A server power supply's case, 96 x 203 x 40 mm, needs its upper half: top, right wall and the front right of x 67.6, measured from the left front bottom corner. The lower half brings M3 screws at y 6.5, 45, 115 and 183 (left, z 34), x/z 54.2/35 (front) and x/y 77.2/6.5 (below), and threads at y/z 24/8, 90/12 and 183/12 (right); a vent has one at 198/21. The bay has a corner rail above z 38, right of x 93; a 40 mm high fan stands at x 30.3 to y 29; a C14 inlet (body 19 x 27.3) at x/z 77.2/20 is pulled with 50 N; a handle on the lower half's front panel, with legs at x 60.7, z 5 and 35, is pulled with 80 N; two grounding clips, 11.6 wide, grip 9 mm bridges at x 29.2 and 62.7, y 37.8; a 14 x 1 latch strip, riveted inside the right wall at y 48 and 61, z 20, puts two catches out at y 10.4 to 18.8, 12.6 overall, and bends 4.7 inward at the front. Labels 70 wide cover y 91 to 193.5. Yearly need: 50,000.

One blank of 0.8 mm galvanised steel makes all three faces, so the shield has no seam along its top right edge. It runs through a progressive die.

That edge steps down 2.5 mm at 50 degrees to pass under the rail. The top is notched for the fan, and a flange inside the left wall carries the collars for the left screws.

The inlet's opening leaves the front panel without a left side. A plug's pull therefore goes up into the top bend and down into a foot, 11 mm long, that is screwed to the floor. Two ears tie the panel to the right wall. Between them a slot 16.4 mm high lets the latch through, and its edge at x 89.5 stops the strip after 4.7 mm.

Each grounding clip gets a pad sunk by 0.5 mm, with a slot at either end of its bridge. A 0.2 mm recess keeps the 0.1 mm labels from rubbing in the bay.

The model, in CadQuery:

```python
"""Cover."""

import math
import cadquery as cq

W, L, H = 96, 203, 40
T, R = 0.8, 0.8  # sheet, inside radius
BEND = T + R
RELIEF = 1
STEP_X, STEP_H, STEP_ANGLE = 90.3, 2.5, 50  # the step that keys the case in its bay
SEAM_X = 67.6  # where the base's front panel meets the cover's inlet panel
LAP_LEFT = 30  # lower edge of the cover's flange inside the left wall
RIGHT_SCREWS = [(24, 8), (90, 12), (183, 12)]
LEFT_SCREWS = [(y, 34) for y in (6.5, 45, 115, 183)]
VENT_SCREW = (198, 21)
FRONT_SCREW, TAB_X, TAB_Z, TAB_NOTCH = (54.2, 35), 51.1, 31, 57.3
FOOT_L, FOOT_SCREW_Y = 11, 6.5  # the inlet panel's foot, which takes the plug's pull to the floor
EAR_L, EAR_GAP, EAR_RIVETS = 10, 0.04, [(6.8, 32), (6.8, 6)]
STEP_SLOT = (36.5, 5)  # front end, length
RECESS = (48, 142, 72, 105, 0.2)  # for the labels: x, y, width, length, depth
SINK_CONE = 120
SCREW_SEAT = (5.2, 3.2)
RIVET_SEAT = (3.4, 2.1)
COLLAR_H = 1  # with the sheet, 3.6 turns of M3
FAN_X = 30.3
NOTCH_W, NOTCH_L, NOTCH_MOUTH = 37.4, 29.2, 41.6
INLET_X = 77.2
INLET_BODY = (19, 27.3, 17)
LATCH_Z = H / 2
LATCH_T = 1
LATCH_RIVETS = [(48, LATCH_Z), (61, LATCH_Z)]
LATCH_R = 1.5 * LATCH_T
CATCH_Y = 10.4
CATCH_L = 8.4
CATCH_SPAN = 12.6
SLOT_X, SLOT_H = 89.5, 16.4  # in the inlet panel; its edge stops the latch
FINGER_X, FINGER_Y = (29.2, 62.7), 37.8
PAD_W, PAD_L, PAD_DEPTH, BRIDGE = 16, 14.4, 0.5, 9
FINGER_W = 11.6
FINGER_SLOTS = [(-BRIDGE / 2 - 0.5, 1), (BRIDGE / 2 + 0.9, 1.8)]  # middle, width


def block(x, y, z):
    """A box from its ranges in x, y and z."""
    return (
        cq.Workplane("XY")
        .box(x[1] - x[0], y[1] - y[0], z[1] - z[0], centered=False)
        .translate((x[0], y[0], z[0]))
    )


def bent(workplane, points, t=T, r=R):
    """Section of a bent sheet, from the corners of its middle line and one inside radius."""
    corners = [cq.Vector(p) for p in points]
    ways = [(b - a).normalized() for a, b in zip(corners, corners[1:])]
    # ends of the straight runs of the middle line, with their directions
    ends = [(corners[0], ways[0])]
    for p, a, b in zip(corners[1:-1], ways, ways[1:]):
        reach = (r + t / 2) * math.tan(a.getAngle(b) / 2)
        ends += [(p - a * reach, a), (p + b * reach, b)]
    ends.append((corners[-1], ways[-1]))

    up = cq.Vector(0, 0, 1)
    right = [p + way.cross(up) * (t / 2) for p, way in ends]
    left = [p - way.cross(up) * (t / 2) for p, way in reversed(ends)]
    section = workplane.moveTo(left[-1].x, left[-1].y)
    for skin in (right, left):
        section = section.lineTo(skin[0].x, skin[0].y)
        for start, end in zip(skin[1:-1:2], skin[2:-1:2]):
            section = section.lineTo(start.x, start.y).tangentArcPoint((end.x, end.y), relative=False)
        section = section.lineTo(skin[-1].x, skin[-1].y)
    return section.close()


def sunk_pad(width, length, depth):
    """The room of an emboss under z = 0, with walls at 45 degrees."""
    outline = cq.Sketch().rect(width, length).vertices().fillet(1.2)
    return cq.Workplane("XY", origin=(0, 0, -depth)).placeSketch(outline).extrude(depth, taper=-45)


def fan_notch(z):
    return block((FAN_X - NOTCH_W / 2, FAN_X + NOTCH_W / 2), (0, NOTCH_L), z)


def inlet_opening():
    """Wider on the left, where the base's panel makes its fourth side."""
    x, z = INLET_BODY[0] / 2, INLET_BODY[1] / 2 + 0.1
    return block((INLET_X - x - 0.3, INLET_X + x + 0.1), (0, T), (H / 2 - z, H / 2 + z))


# on the sheet's outer face, facing inward
COVER_COLLARS = [cq.Plane((T, y, z), (0, 1, 0), (1, 0, 0)) for y, z in LEFT_SCREWS] + [
    cq.Plane((FRONT_SCREW[0], T, FRONT_SCREW[1]), (1, 0, 0), (0, 1, 0)),
    cq.Plane((INLET_X, FOOT_SCREW_Y, T), (1, 0, 0), (0, 0, 1)),
]
PADS = [RECESS] + [(x, FINGER_Y, PAD_W, PAD_L, PAD_DEPTH) for x in FINGER_X]
PAD_SLOTS = [(x, FINGER_Y + y, FINGER_W + 0.6, wide) for x in FINGER_X for y, wide in FINGER_SLOTS]

m, ledge, wall = T / 2, H - STEP_H, W - T
knee = STEP_X - m * math.tan(math.radians(STEP_ANGLE / 2))
run = STEP_H / math.tan(math.radians(STEP_ANGLE))
panel = (SEAM_X + 0.2, STEP_X - BEND - 0.1)
top = (H - BEND, H)

cover = bent(
    cq.Workplane("XZ"),
    [(T + m, LAP_LEFT), (T + m, H - m), (knee, H - m), (knee + run, ledge - m), (W - m, ledge - m), (W - m, 0)],
).extrude(-L)
cover = (
    cover.cut(block((0, panel[0]), (0, T + m), (0, H)))
    .cut(block((panel[0] - RELIEF, panel[1] + RELIEF), (0, BEND + m), top))
    .cut(block((FAN_X - NOTCH_MOUTH / 2, panel[0]), (0, T + BEND + m), top))
    .cut(fan_notch(top))
)

# tab for the front screw, which carries the pull of the handle's upper leg
tab = bent(
    cq.Workplane("YZ", origin=(TAB_X, 0, 0)),
    [(4 * BEND, H - m), (T + m, H - m), (T + m, TAB_Z)],
).extrude(panel[0] - RELIEF - TAB_X)
cover = cover.union(tab).cut(block((TAB_NOTCH, TAB_NOTCH + RELIEF), (0, T + BEND + m), (H - BEND - m, H)))

# inlet panel, with a foot that is screwed to the floor and two ears that are riveted to the wall
inlet_panel = bent(
    cq.Workplane("YZ", origin=(panel[0], 0, 0)),
    [(2 * BEND, H - m), (m, H - m), (m, T + m), (FOOT_L, T + m)],
).extrude(panel[1] - panel[0])
ear_foot, ear_top = T + BEND + m, ledge - BEND - 0.1
ear_root = (
    cq.Workplane("XZ")
    .polyline([
        (panel[1], ear_foot),
        (wall - BEND - m, ear_foot),
        (wall - BEND - m, ear_top),
        (panel[1] + run + m, ear_top),
        (panel[1], H - BEND - m),
    ])
    .close()
    .extrude(-T)
)
ears = bent(
    cq.Workplane("XY", origin=(0, 0, ear_foot)),
    [(SLOT_X, m), (wall - EAR_GAP - m, m), (wall - EAR_GAP - m, EAR_L)],
).extrude(ear_top - ear_foot)
cover = (
    cover.union(inlet_panel)
    .union(ear_root)
    .union(ears)
    .cut(block((SLOT_X, wall), (0, EAR_L), (LATCH_Z - SLOT_H / 2, LATCH_Z + SLOT_H / 2)))
    .cut(inlet_opening())
)

# windows for the catches, and the slot in the step
windows = (
    cq.Workplane("YZ", origin=(wall, 0, 0))
    .pushPoints([(CATCH_Y + CATCH_L / 2, LATCH_Z + s * (CATCH_SPAN - LATCH_T - LATCH_R) / 2) for s in (1, -1)])
    .rect(CATCH_L + 0.8, LATCH_T + LATCH_R + 0.6)
    .extrude(T)
)
foot = cq.Vector(knee + run, ledge - m)
step_slot = bent(
    cq.Workplane("XZ", origin=(0, STEP_SLOT[0], 0)),
    [foot + cq.Vector(-run, STEP_H).normalized() * 0.7, foot, foot + cq.Vector(0.7, 0)],
).extrude(-STEP_SLOT[1])
cover = cover.cut(windows).cut(step_slot)

for x, y, width, length, depth in PADS:
    pad = sunk_pad(width, length, depth)
    cover = cover.union(pad.translate((x, y, H - T))).cut(pad.translate((x, y, H)))
for x, y, width, length in PAD_SLOTS:
    cover = cover.cut(cq.Workplane("XY", origin=(x, y, H)).rect(width, length).extrude(-2 * T))

# drawn collars, M3, and their bores
for place in COVER_COLLARS:
    ring = cq.Workplane(place).workplane(offset=T).circle((3 + T) / 2).extrude(COLLAR_H)
    bore = cq.Workplane(place).circle(1.5).extrude(T + COLLAR_H)
    cover = cover.union(ring).cut(bore)

# countersunk seats in the right wall; the ears are drilled with it
right_side = cq.Workplane("YZ", origin=(W, 0, 0))
cover = (
    cover.copyWorkplane(right_side)
    .pushPoints(RIGHT_SCREWS + [VENT_SCREW])
    .cskHole(SCREW_SEAT[1], SCREW_SEAT[0], SINK_CONE, depth=T)
)
cover = (
    cover.copyWorkplane(right_side)
    .pushPoints(LATCH_RIVETS)
    .cskHole(RIVET_SEAT[1], RIVET_SEAT[0], SINK_CONE, depth=T)
)
cover = (
    cover.copyWorkplane(right_side)
    .pushPoints(EAR_RIVETS)
    .cskHole(RIVET_SEAT[1], RIVET_SEAT[0], SINK_CONE, depth=2 * T + EAR_GAP)
)

result = cover
```
